- Carries a safety laser scanner on its stand at the end of a palletizing station, low over the floor.
- Datum: x = 0 is the outer face of a steel cross bar, y = 0 the scanner's middle, z = 0 the floor.
- The bar is 40 mm deep and reaches from z = 25 to 55. It has M5 threads, 8 mm deep, at z = 40, y = −22, 0 and 22.
- The stand's underside lies at z = 83. It has two M5 threads, at x = −14.9, y = ±10.6, and its screws come from below.
- Room: a plate stands at x = −40. A pallet lane begins at y = 70, and the station's mast ends at y = −95.
- Load: about 1 kg, and a 100 N knock at the scanner's top, z = 201.
- Must be easy to see. 300 a year.

The stand's screws lie behind the bar's face but well above the bar, so the piece has to climb the face and turn back over the top. One bend does that. I laser-cut S235 sheet, 4 mm thick and 70 mm wide, and fold it once. Yellow paint makes it visible.

The upright runs from z = 27 to the shelf at 83, and the shelf reaches back to x = −28, 12 mm short of the plate behind. Between shelf and bar 24 mm stay open for the two screws from below.

The knock settles the thickness. At the row of screws it gives 100 × 161 = 16,100 N mm. Three 5.5 mm holes leave 53.5 mm of width, so the stress is 16,100 / (53.5 × 4² / 6) = 113 MPa, about half of yield. In 2.5 mm sheet it would be 289 MPa, and the scanner would stay bent out of its plane.

CAD program (FreeCAD, mm):

```python
"""Scanner shelf. Screwed to the cross bar's outer face, and folded back over the bar."""

import math

import FreeCAD as App
import Part
from FreeCAD import Vector

CLEAR = {2.5: 2.9, 3: 3.4, 4: 4.5, 5: 5.5, 6: 6.6, 8: 9, 10: 11, 12: 13.5}


class CROSS_BAR:
    z = 40


class SCANNER_ARM:
    screw = 5


class SCANNER_SHELF:
    t = 4
    width = 70
    bottom = 27
    top = 83
    reach = 28
    scanner_x = 7
    screws = (-22, 0, 22)


class SCANNER_BRACKET:
    screw = 5
    screws = ((-23, 8), (-8, 23))


def drill(shape, places, diameter, depth):
    hole = Part.makeCylinder(diameter / 2, depth, Vector(0, 0, -depth))
    return shape.cut([hole.transformed(place.toMatrix()) for place in places])


def facing(way, *points):
    """Places whose z points that way."""
    turn = App.Rotation(Vector(0, 0, 1), Vector(*way))
    return [App.Placement(Vector(*point), turn) for point in points]


def folded(t, bottom, top, reach, y):
    """The section of a folded sheet; the inner radius is one thickness."""
    x, z = -t, top - 2 * t  # middle of the bend

    def bend(r):
        d = r * math.sqrt(0.5)
        return Part.Arc(Vector(x + r, y, z), Vector(x + d, y, z + d), Vector(x, y, z + r)).toShape()

    def line(a, b):
        return Part.LineSegment(Vector(a[0], y, a[1]), Vector(b[0], y, b[1])).toShape()

    return Part.Face(Part.Wire([
        line((t, bottom), (t, z)),
        bend(2 * t),
        line((x, top), (-reach, top)),
        line((-reach, top), (-reach, top - t)),
        line((-reach, top - t), (x, top - t)),
        bend(t),
        line((0, z), (0, bottom)),
        line((0, bottom), (t, bottom)),
    ]))


def bracket_screws(hand, z):
    return [App.Placement(Vector(x, hand * y, z), App.Rotation()) for x, y in SCANNER_BRACKET.screws]


def shelf_place():
    """Under the middle of the scanner."""
    return App.Placement(Vector(SCANNER_SHELF.scanner_x, 0, SCANNER_SHELF.top), App.Rotation(Vector(0, 0, 1), 45))


def shelf_screws():
    return facing((1, 0, 0), *((SCANNER_SHELF.t, y, CROSS_BAR.z) for y in SCANNER_SHELF.screws))


s = SCANNER_SHELF
shelf = folded(s.t, s.bottom, s.top, s.reach, -s.width / 2).extrude(Vector(0, s.width, 0))
shelf = drill(shelf, shelf_screws(), CLEAR[SCANNER_ARM.screw], s.t)
shelf = drill(shelf, [shelf_place() * place for place in bracket_screws(1, 0)], CLEAR[SCANNER_BRACKET.screw], s.t)

result = shelf
Part.show(result)
```
